- Job: the last intermediate gear in a robot servo, passing torque to the output wheel.
- It turns on a fixed, hardened 2 mm steel pin. Pin supports leave 9.5 mm between them, from z = 2.35 to 11.85.
- Driven by an 8-tooth, module 0.4 pinion, profile shift +0.25, 8.6 mm away, at z = 2.2 to 5.6.
- Drives a 25-tooth, module 0.6 wheel, profile shift -0.25, 9.9 mm away, at z = 5.85 to 11.75.
- Both mating gears are glass-filled PPS with 25° stub teeth.
- Torque: 0.14 N m in a held pose, 0.38 N m briefly at stall, both directions.
- Greased, indoors, quiet running wanted. 60,000 a year.

The centre distances fix the teeth: 35 at module 0.4 and 8 at module 0.6. I mould wheel and pinion as one piece, since a pressed joint would have to carry 0.38 N m on a very small diameter. PA6-GF30 gives the PPS neighbours a different plastic to run against.

The small pinion is the critical end. At stall its teeth carry 0.38 / 0.0024 = 158 N. Over 5.9 mm of contact, with a form factor near 0.45, that is about 100 MPa at the root; the held pose gives 38 MPa. Stall must therefore stay brief.

A +0.25 shift thickens the pinion's teeth and leaves 0.87 mm between tooth root and bore. The roots are fully rounded. The wheel has the opposite shift, so the centres stay standard.

The bore is 2.05 mm, with a chamfer to find the pin. At 9.3 mm long, the gear has 0.1 mm free at either end.

CAD program (CadQuery, mm):

```python
"""Third gear."""

import math
import cadquery as cq

LEAD_IN = 0.3
PINS = [(0.8, 8, -1.15), (1, 12, -2), (2, 14, -1)]  # gear pins: diameter, length, foot
STAGES = [(0.3, 8, 38, 0, 0.8), (0.3, 10, 41, 1.05, 2.2), (0.4, 8, 35, 2.45, 5.6), (0.6, 8, 25, 5.85, 11.75)]
PRESSURE_ANGLE, ADDENDUM, DEDENDUM, SHIFT, BACKLASH = 25, 0.9, 1.1, 0.25, 0.1  # degrees, and modules
PIN_PLAY = 0.05


def level(z):
    return cq.Workplane("XY", origin=(0, 0, z))


def around(radius, angle):
    return (radius * math.cos(math.radians(angle)), radius * math.sin(math.radians(angle)))


def tip_radius(module, teeth, shift):
    return module * (teeth / 2 + shift + ADDENDUM)


def involute(plane, module, teeth, shift):
    """The outline of a spur gear with a tooth on +x."""
    alpha, pitch_r = math.radians(PRESSURE_ANGLE), module * teeth / 2
    base, root = pitch_r * math.cos(alpha), pitch_r + module * (shift - DEDENDUM)
    tip = tip_radius(module, teeth, shift)
    half = (math.pi / 2 + 2 * shift * math.tan(alpha) - BACKLASH / 2) / teeth + math.tan(alpha) - alpha

    def flank(r, tooth, side):
        roll = math.acos(min(base / r, 1))
        return around(r, 360 * tooth / teeth + side * math.degrees(half - math.tan(roll) + roll))

    start = max(base, root + 0.35 * module)
    middle = (start + tip) / 2
    outline = plane.moveTo(*flank(start, 0, -1))
    for tooth in range(teeth):
        outline = (
            outline.threePointArc(flank(middle, tooth, -1), flank(tip, tooth, -1))
            .lineTo(*flank(tip, tooth, 1))
            .threePointArc(flank(middle, tooth, 1), flank(start, tooth, 1))
            .threePointArc(around(root, 360 * (tooth + 0.5) / teeth), flank(start, tooth + 1, -1))
        )
    return outline.close()


k = 2

(module, _, wheel, under, top), (next_module, pinion, _, _, next_top) = STAGES[k], STAGES[k + 1]
gear = involute(level(under), module, wheel, -SHIFT).extrude(top - under)
gear = gear.union(involute(level(top), next_module, pinion, SHIFT).extrude(next_top - top))
gear = gear.cut(level(under).circle((PINS[k][0] + PIN_PLAY) / 2).extrude(next_top - under))
gear = gear.edges(cq.selectors.NearestToPointSelector((0, 0, under))).chamfer(LEAD_IN - PIN_PLAY / 2)

result = gear
```
